A standard servo that tilts a camera has to be held between two plates 38 mm apart, each 2 mm thick, with its shaft on the tilt axis and pointing inward. From that axis its 20 mm wide case reaches 10.1 mm down and 30.3 mm up, its lugs lie on the inner side with 4.4 mm screw holes at ±5 mm sideways, 34.85 mm up and 14.65 mm down, and its 4 mm wide lead sleeve stands 4.5 mm out from the lower end; the plates offer slots of 3.3 × 8.3 mm centred 7 mm below and 10 mm above the axis, and a second servo lies flat on the outer side, its case from 30.3 mm upward and one lug, beside the first servo's case, down to 23 mm. The piece takes 1 N m at stall and about 20 N of weight in a hard landing, in dry air, and may reach from 25 mm below the axis to 70 mm above; 200 a year.

The servo's case passes through the piece and its lugs bear on the inner face, so this is a flat plate with a large opening of 20.5 × 40.9 mm, 0.25 mm clear all round. A notch 4.4 mm wide below it lets the lead sleeve through.

At stall, 1 N m over the 49.5 mm between the screw pairs is only 20 N a pair. A 3 mm plate of 6061 takes that easily, and is thick enough to sink a countersunk M3 head. The upper two holes are countersunk on the outer face, because the second servo lies over them. The lower two are plain.

Two tabs a side, 8 mm long, reach through the plates' slots with 0.3 mm of slack. They are bonded, so the bracket can find its line with the tilt axis before the epoxy sets. Small reliefs at the tabs' roots let it seat squarely. The plate is routed and anodised dark grey. A 22 × 14 mm window lightens its top.

The part in CadQuery (millimetres):

```python
"""Servo bracket, lying on its inner face: the tilt axis is the z axis, and y points up."""

import cadquery as cq

M3_CLEAR = 3.2
CSK_D = 6.72
WINDOW_R = 3
PLATE, ARCH_GAP = 2, 38
BRACKET_T, BRACKET_BOTTOM, BRACKET_R = 3, -22, 2
SERVO_BRACKET_TOP = 62
TAB_L = 8
TAB_AT = (-7, 10)
RELIEF_R = 0.8
SERVO_PLAY, LEAD_NOTCH, LEAD_NOTCH_R = 0.25, (4.4, 5), 1
BRACKET_WINDOW, BRACKET_WINDOW_AT = (22, 14), 50
SERVO_L = 40.4
SERVO_W = 20
SERVO_END = 10.1
SERVO_MID = SERVO_END - SERVO_L / 2
SERVO_R = 1
LUG_PITCH = (49.5, 10)
ARCH_X = ARCH_GAP / 2 + PLATE  # outer face of the side plates, from the middle
LUG_HOLES = [(SERVO_MID + a * LUG_PITCH[0] / 2, b * LUG_PITCH[1] / 2) for a in (-1, 1) for b in (-1, 1)]


def rounded_block(width, height, radius, y):
    """A block as thick as the bracket, with rounded corners, centred at this height above the tilt axis."""
    return cq.Workplane("XY").moveTo(0, y).rect(width, height).extrude(BRACKET_T).edges("|Z").fillet(radius)


def bracket_outline(top):
    """The outline between the two side plates, up to this height above the tilt axis, with two tabs a side."""
    reliefs = [
        (a * (ARCH_GAP + 1.2 * RELIEF_R) / 2, z + b * (TAB_L + 1.2 * RELIEF_R) / 2)
        for z in TAB_AT
        for a in (-1, 1)
        for b in (-1, 1)
    ]
    return (
        rounded_block(ARCH_GAP, top - BRACKET_BOTTOM, BRACKET_R, (top + BRACKET_BOTTOM) / 2)
        .pushPoints([(0, z) for z in TAB_AT])
        .rect(2 * ARCH_X, TAB_L)
        .extrude(BRACKET_T)
        .pushPoints(reliefs)
        .circle(RELIEF_R)
        .cutBlind(BRACKET_T)
    )


bracket = (
    bracket_outline(SERVO_BRACKET_TOP)
    .cut(rounded_block(SERVO_W + 2 * SERVO_PLAY, SERVO_L + 2 * SERVO_PLAY, SERVO_R + SERVO_PLAY, -SERVO_MID))
    .cut(rounded_block(LEAD_NOTCH[0], 2 * LEAD_NOTCH[1], LEAD_NOTCH_R, -SERVO_END))
    .cut(rounded_block(*BRACKET_WINDOW, WINDOW_R, BRACKET_WINDOW_AT))
)
bracket = (
    bracket.faces(">Z")
    .workplane(origin=(0, 0, 0))
    .pushPoints([(b, -a) for a, b in LUG_HOLES[:2]])  # sunk, since the second servo lies over them
    .cskHole(M3_CLEAR, CSK_D, 90)
)
bracket = (
    bracket.faces(">Z")
    .workplane(origin=(0, 0, 0))
    .pushPoints([(b, -a) for a, b in LUG_HOLES[2:]])
    .hole(M3_CLEAR)
)

result = bracket
```
